On the right side of a robot's forearm a small belt drive runs in the open. Fingers, dust and tools must be kept out of it. The forearm reaches into narrow fixtures, so every millimetre of width counts.

Datum: the wrist's axis (x forward, z toward the tool) and the forearm's middle plane, in millimetres.
- A machined rim lies 36 from the middle plane. The casting's skin meets it in an arc of about 35 radius round the axis, and at x = ±34 to 38 back to a rough cast sill at z = -128. The cover should continue that skin.
- M2.5 threads (x, z): (-28, -118), (28, -118), (-13.5, 29), (31.5, -5).
- The pulleys, at z = 0 and -84, are 27 and 21 across their rims, reach 44.8 from the middle plane and turn at up to 5,700 rpm.
- The cover must stay within 53.

It is white and comes off whenever the belt is changed. IP40, indoors, 1,500 a year.

Width decides this cover. The pulleys end at 44.8 mm, so I set the inside of its crown at 47 mm. It curves in toward the flanks, which leaves about 1.5 mm at the rim of the pulley at z = 0. That has to be checked on the first mouldings. With a 2.5 mm wall the outside lies at 49.5 mm, well within the 53 mm allowed.

A 1.5 mm roof with its inside at 46 mm would save 2 mm of width, but is too soft for the 0.6 mm gap that it leaves. Taken as a PC-ABS disc of 33 mm radius, clamped all round (E = 2,300 MPa), it gives 0.6 mm under a 30 N push above the pulley's rim, and so rubs on the running pulley. At 2.5 mm, a 100 N push takes 0.4 mm of the 1.5 mm gap by the same sum. Behind the pulley at z = -84 the outside slopes down again, so that it meets the casting's skin at the sill without a step. Along the rim the flanks meet that skin flush.

A thin, closed shell in colour suits injection moulding, and PC-ABS takes repeated removal. The flanks lean with the casting's draft, so it leaves the mould straight off the rim.

At the sill an end wall, also 2.5 mm, stands on the machined rim. It keeps 1 mm from the rough casting, so the cover seats on the rim and never on the sill. Elsewhere the flanks come down to the rim and close the drive all round.

Four M2.5 screws hold it. Their heads sink into wells 5.2 mm wide, each in a boss with 1.5 mm walls that reaches down to the rim. The screws therefore clamp plastic on metal, and can't pull the roof in toward the pulleys.

The two front wells lie too near the flank to keep that 1.5 mm wall on their outer side. A plain well at (-13.5, 29) would break out through the flank from the screw's seat up; at (31.5, -5) about 0.5 mm would be left at the seat, and nothing some 1.5 mm above it. Such feather edges mould badly, chip and can cut a finger. So each of these wells has a mouth 5 mm wide, straight out through the flank, from the seat at 1.5 mm above the rim upward. The drive stays closed behind the bosses. The screw's head at (-13.5, 29) stands about 0.5 mm out of the leaning flank, but inside the rim's outline.

The model, in CadQuery:

```python
"""Right forearm cover."""

import math
import cadquery as cq

LEFT, RIGHT = 1, -1
DRAFT = 1.5
SILL_GAP = 1  # from a cover to a raw cast face
COVER_END_DRAFT = 0.6
CLEARANCE = 2.9
CAP_HEAD = 4.5  # ISO 4762
FOREARM_SKIN = (
    (-142, -43, 43, 45.5, 2.6, 2.4),
    (-105, -41, 41, 47.5, 3, 6),
    (-50, -38, 38, 47.5, 2.6, 10),
    (0, -36, 36, 47.5, 2, 14),
)
FOREARM_RIM, FOREARM_SILL = 36, -128
CROWN_RISE = ((-142, 0), (FOREARM_SILL, 0), (-98, 2), (0, 2))  # z, and the roof's rise above the forearm's skin, to clear the pulleys
FOREARM_COVER_SCREWS = [(-28, -118), (28, -118), (-13.5, 29), (31.5, -5)]
COVER_WALL = 2.5
FOREARM_COVER_SEAT = 1.5  # from the rim to the screws' heads
BOSS_WALL = 1.5
HEAD_PLAY = 0.7
MOUTH_STEP = 0.1  # a mouth is narrower than its well by this on each side, so that their walls cross cleanly


def bisect(keys, key):
    """The number of sorted keys up to and including key."""
    return sum(k <= key for k in keys)


def between(keys, values, key):
    """The point for key, on straight lines through the values."""
    i = min(max(bisect(keys, key), 1), len(keys) - 1)
    share = (key - keys[i - 1]) / (keys[i] - keys[i - 1])
    return [a + (b - a) * share for a, b in zip(values[i - 1], values[i])]


def skin_quarter(back, front, half, p, q):
    """A quarter of a superellipse, leaning in by the draft from the parting at y = 0."""
    deep, lean = (front - back) / 2, math.tan(math.radians(DRAFT))
    turns = [math.pi / 8 * (1 - math.cos(k * math.pi / 200)) ** 2 for k in range(201)]
    widths = [half * math.sin(t) ** (2 / q) for t in turns]
    return [((deep - lean * y) * max(math.cos(t), 0) ** (2 / p), y) for t, y in zip(turns, widths)]


def round_end_quarter(meridian, height):
    """A quarter of the section at height through the body that the meridian sweeps about Y."""
    deep, keys = math.sqrt(meridian[0][0] ** 2 - height**2), [-radius for radius, _ in meridian]
    steps = [deep * math.cos(k * math.pi / 400) for k in range(1, 201)]
    return [(deep, 0), *((x, between(keys, meridian, -math.hypot(x, height))[1]) for x in steps)]


def skin_section(z, mid, fine):
    deep, half = fine[0][0], fine[-1][1]
    run = [0]
    for a, b in zip(fine, fine[1:]):
        run.append(run[-1] + math.hypot((a[0] - b[0]) / deep, (a[1] - b[1]) / half))
    quarter = [between(run, fine, k * run[-1] / 8) for k in range(8)]
    dx, dy = (20 * (b - a) for a, b in zip(fine[0], between(run, fine, run[-1] / 160)))
    flank = [*quarter, (0, half), *((-x, y) for x, y in reversed(quarter))]
    return cq.Wire.assembleEdges([
        cq.Edge.makeSpline(
            [cq.Vector(mid + side * x, side * y, z) for x, y in flank],
            tangents=[cq.Vector(side * dx, side * rise * dy, 0) for rise in (1, -1)],
            parameters=list(range(len(flank))),
            scale=False,
        )
        for side in (LEFT, RIGHT)
    ])


def skin_row(rows, z):
    """The row at z, on curves that pass through the given rows without overshoot."""
    z = min(max(z, rows[0][0]), rows[-1][0])
    rates = [[(v - u) / (b[0] - a[0]) for u, v in zip(a, b)] for a, b in zip(rows, rows[1:])]
    slopes = [rates[0], *([2 * p * q / (p + q) if p * q > 0 else 0 for p, q in zip(a, b)] for a, b in zip(rates, rates[1:])), rates[-1]]
    k = min(bisect([row[0] for row in rows], z), len(rates)) - 1
    h = rows[k + 1][0] - rows[k][0]
    t = (z - rows[k][0]) / h
    weights = ((1 + 2 * t) * (1 - t) ** 2, t * t * (3 - 2 * t), t * (1 - t) ** 2 * h, t * t * (t - 1) * h)
    return [sum(w * v for w, v in zip(weights, values)) for values in zip(rows[k], rows[k + 1], slopes[k], slopes[k + 1])]


def skin(rows, wall):
    """A link's outer body, or the room that lies wall inside it. Its round end is a barrel about Y."""

    def inset(z):
        row, below, above = (skin_row(rows, z + dz) for dz in (0, -1, 1))
        return [z, *(row[i] + inward * wall * math.hypot(1, (above[i] - below[i]) / 2) for i, inward in ((1, 1), (2, -1), (3, -1))), *row[4:]]

    def barrel(row):
        heights = [row[2] * math.sin(math.radians(angle)) for angle in (12, 24, 35, 46, 56, 64, 70, 74, 77, 79.5, 82, 84.5, 87)]
        return [skin_section(row[0] + height, 0, round_end_quarter(skin_quarter(*row[1:]), height)) for height in heights]

    start, length = rows[0][0], rows[-1][0] - rows[0][0]
    count = round(length / 13)
    laid = [inset(start + length * k / count) for k in range(count + 1)]
    sections = [skin_section(row[0], (row[1] + row[2]) / 2, skin_quarter(*row[1:])) for row in laid]
    return cq.Workplane(obj=cq.Solid.makeLoft(sections + barrel(laid[-1])))


def raised_skin(wall=0):
    """The forearm's skin with its crown raised over the pulleys; at the rim the flanks stay flush with the casting."""
    rows = []
    for z in range(FOREARM_SKIN[0][0], 1, 2):
        _, back, front, half, p, q = skin_row(FOREARM_SKIN, z)
        crown = half + skin_row(CROWN_RISE, z)[1]
        rows.append((z, back, front, crown, p, q * math.log(half / FOREARM_RIM) / math.log(crown / FOREARM_RIM)))
    return skin(rows, wall)


FAR = 400


def turned(profile):
    """A body of revolution about Z through (diameter, z) corners."""
    points = [(d / 2, z) for d, z in profile]
    return cq.Workplane("XZ").polyline(points).close().revolve(360, (0, 0, 0), (0, 1, 0)).val()


def cover_zone(start):
    """All that lies beyond the cover's rim, between its two drafted ends."""
    lean = 50 * math.tan(math.radians(COVER_END_DRAFT))
    near, far = -FOREARM_RIM, -FOREARM_RIM - 50
    return (
        cq.Workplane("YZ")
        .polyline([(near, start), (near, FAR), (far, FAR - lean), (far, start + lean)])
        .close()
        .extrude(FAR / 2, both=True)
    )


def well_mouth(x, z, width):
    """Opens a screw's well from its seat up, straight out through the flank beside it."""
    out = (x, 0, max(z, 0))  # the flank is round in front of the wrist's axis, and straight behind it
    seat = cq.Plane(origin=(x, -FOREARM_RIM - FOREARM_COVER_SEAT, z), xDir=out, normal=(0, -1, 0))
    mouth = cq.Workplane("XY").center(width, 0).rect(2 * width, width).extrude(40, taper=-1)
    return mouth.val().moved(cq.Location(seat))


# Each screw is sunk into a boss of its own
height, sink = 40, CAP_HEAD + HEAD_PLAY
flare = 2 * height * math.tan(math.radians(1))
well = turned([
    (0, -1),
    (CLEARANCE, -1),
    (CLEARANCE, FOREARM_COVER_SEAT),
    (sink, FOREARM_COVER_SEAT),
    (sink + flare, height),
    (0, height),
])
boss = turned([(0, -1), (sink + 2 * BOSS_WALL, -1), (sink + 2 * BOSS_WALL + flare, height), (0, height)])
places = cq.Workplane("XZ", origin=(0, -FOREARM_RIM, 0)).pushPoints(FOREARM_COVER_SCREWS)

# At the sill the cover has an end wall, which stands on the rim
start = FOREARM_SILL + SILL_GAP
outer = raised_skin().intersect(cover_zone(start))
outer = outer.cut(places.eachpoint(lambda loc: well.moved(loc), True))
for x, z in FOREARM_COVER_SCREWS[2:4]:  # their wells lie too near the flank to keep a wall there
    outer = outer.cut(cq.Workplane(obj=well_mouth(x, z, sink - 2 * MOUTH_STEP)))

room = raised_skin(COVER_WALL).intersect(cover_zone(start + COVER_WALL))
room = room.cut(places.eachpoint(lambda loc: boss.moved(loc), True))

result = outer.cut(room)
```
